A toothed belt needs a ring at each end of its pulley to keep it from walking off. The pulley's seat for the ring is 60 mm in diameter, and a thin aluminium lip beyond it is rolled outward to 61.4 mm once the ring is on; the belt's back runs at 68.6 mm diameter, fixed screw heads begin 1.8 mm from the end of the teeth, and the housing leaves 88 mm across. Two such pulleys in each robot and 1,500 robots a year make 6,000 rings, which work dry inside a clean machine.

The ring only has to guide the belt's edge, so it can be thin, and the 1.8 mm of room asks for that. I laser-cut it from 1 mm DC01 sheet, tumble it to take off the burr that would wear the belt, and zinc-plate it. It stays 0.8 mm clear of the screw heads.

The bore is 60.2 mm. It slips over the 60 mm seat by hand, and the rolled lip then overlaps it by 0.6 mm all round.

At 72 mm, the outside stands 1.7 mm above the belt's back, so the belt cannot climb over. More would only bring it nearer the housing.

The ring is flat and the same on both faces, so it cannot be fitted the wrong way round, and one piece serves all four places.

CAD program (build123d, mm):

```python
"""Nut pulley cheek."""

import math
from build123d import *

HUB_D = 24
CHEEK_PLAY = 0.2
CHEEKS = {"Motor": (26, 36, 1.5, HUB_D, 27.2), "Nut": (60, 72, 1, 57, 61.4)}


def corner_arc(before, corner, after, r):
    """Start, middle and end of the arc that rounds a corner."""
    u, v = (before - corner).normalized(), (after - corner).normalized()
    half = math.radians(u.get_angle(v)) / 2
    return corner + u * (r / math.tan(half)), corner + (u + v).normalized() * (r / math.sin(half) - r), corner + v * (r / math.tan(half))


def outline(points):
    """A face through corners (x, y) or (x, y, radius)."""
    spots = [Vector(p[0], p[1]) for p in points]
    turns = [corner_arc(spots[k - 1], spots[k], spots[(k + 1) % len(spots)], p[2]) if len(p) > 2 and p[2] else (spots[k],) for k, p in enumerate(points)]
    edges = []
    for turn, following in zip(turns, turns[1:] + turns[:1]):
        if len(turn) == 3:
            edges.append(Edge.make_three_point_arc(*turn))
        if (turn[-1] - following[0]).length > 1e-6:
            edges.append(Edge.make_line(turn[-1], following[0]))
    return Face(Wire(edges))


def turned(profile, at=((0, 0),), on=Plane.XY, mode=Mode.ADD):
    """Revolves a profile of (radius, z) about upright axes."""
    solid = Solid.revolve(Plane.XZ.location * outline(profile), 360, Axis.Z)
    add([on.location * Pos(x, y) * solid for x, y in at], mode=mode)


def ring_profile(bore, d, z0, z1):
    return [(bore / 2, z0), (d / 2, z0), (d / 2, z1), (bore / 2, z1)]


def make_ring(bore, d, height):
    with BuildPart() as ring:
        turned(ring_profile(bore, d, 0, height))
    return ring.part


size = "Nut"

seat_d, d, thickness, _, _ = CHEEKS[size]

result = make_ring(seat_d + CHEEK_PLAY, d, thickness)
```
